On two joints of a robot arm, a fitter must see by eye when the joint stands at zero. Each joint gets a pair of these marks, one on either side of the gap, so there are four per arm and 1,200 a year.

Each mark sits on a flat machined pad with two M3 threads 18 mm apart. From the point midway between them, each pad runs at least 15.5 mm toward both ends and 8 mm toward both sides, except for one pad of the smaller joint, whose cast edge at the gap is only 6.5 mm away. The line through the threads runs along the joint's gap. The two joints carry their marks at about 173 mm and 55 mm from the axis, and a reading within half a degree is enough, since the fine setting is done electronically. At the smaller joint, one pad of the pair lies 4.5 mm further out from the axis than the other.

Expect weld spatter, oily hands and wiping with solvent. The mark has to stay legible for the life of the arm.

A printed or painted line would not survive solvent and spatter, so the line is engraved in stainless steel 304 and needs no coating. The plate is cut by laser from 1 mm sheet.

It measures 28 × 14 mm, which leaves at least 1.5 mm at each end of the pad and 1 mm along each side, except at the cast edge of the smaller joint. There the plate stands out 0.5 mm over the gap, still 3 mm clear of the part that turns past it. Corners are rounded to 1.5 mm. Two 3.4 mm holes, 18 mm apart, take the M3 screws.

The tick stands midway between the screws and square to the gap, 12 mm long, so it runs to within 1 mm of the edge that faces its partner. It is 0.3 mm wide and 0.3 mm deep. At 55 mm radius, 0.3 mm is 0.3°, inside the half degree asked for. At 173 mm it is 0.1°.

The holes let each plate sit 0.2 mm to either side on its screws, so a pair can be 0.4 mm out. With the line's width that makes 0.7 mm, or 0.7° at 55 mm, which is too much. Both plates of a pair must therefore be pushed the same way along the gap, up against their screws, before these are tightened; the play then cancels.

At the smaller joint the ticks must be read from straight above, because one plate lies 4.5 mm higher. An eye 2° off to the side adds 0.16 mm, which with the line's width only just stays within the half degree. But 2° is only 10 mm aside at a reading distance of 300 mm, and no fitter holds his eye so true. At 5° the step adds 0.39 mm, which with the line's width makes 0.7°, so as drawn this pair misses the half degree. The lower plate must be raised on a 4 mm packing plate with the same outline and holes, and its screws must be 4 mm longer. The 0.5 mm step that is left adds 0.04 mm at 5°, and the reading stays within 0.4°.

The model, in CadQuery:

```python
"""Zero mark."""

import cadquery as cq

CLEARANCE = {3: 3.4, 4: 4.5, 5: 5.5, 6: 6.6, 8: 9, 10: 11, 12: 13.5, 16: 18}  # ISO 273

MARK_W, MARK_H, MARK_T, MARK_HOLES = 28, 14, 1, [(-9, 0), (9, 0)]

TICK = (0.3, 0.3)

result = (
    cq.Workplane("XY")
    .box(MARK_W, MARK_H, MARK_T, centered=(True, True, False))
    .edges("|Z")
    .fillet(1.5)
    .faces(">Z")
    .workplane(origin=(0, 0, MARK_T))
    .pushPoints(MARK_HOLES)
    .hole(CLEARANCE[3])
    .faces(">Z")
    .workplane(origin=(0, 0, MARK_T))
    .rect(TICK[0], MARK_H - 2)
    .cutBlind(-TICK[1])
)
```
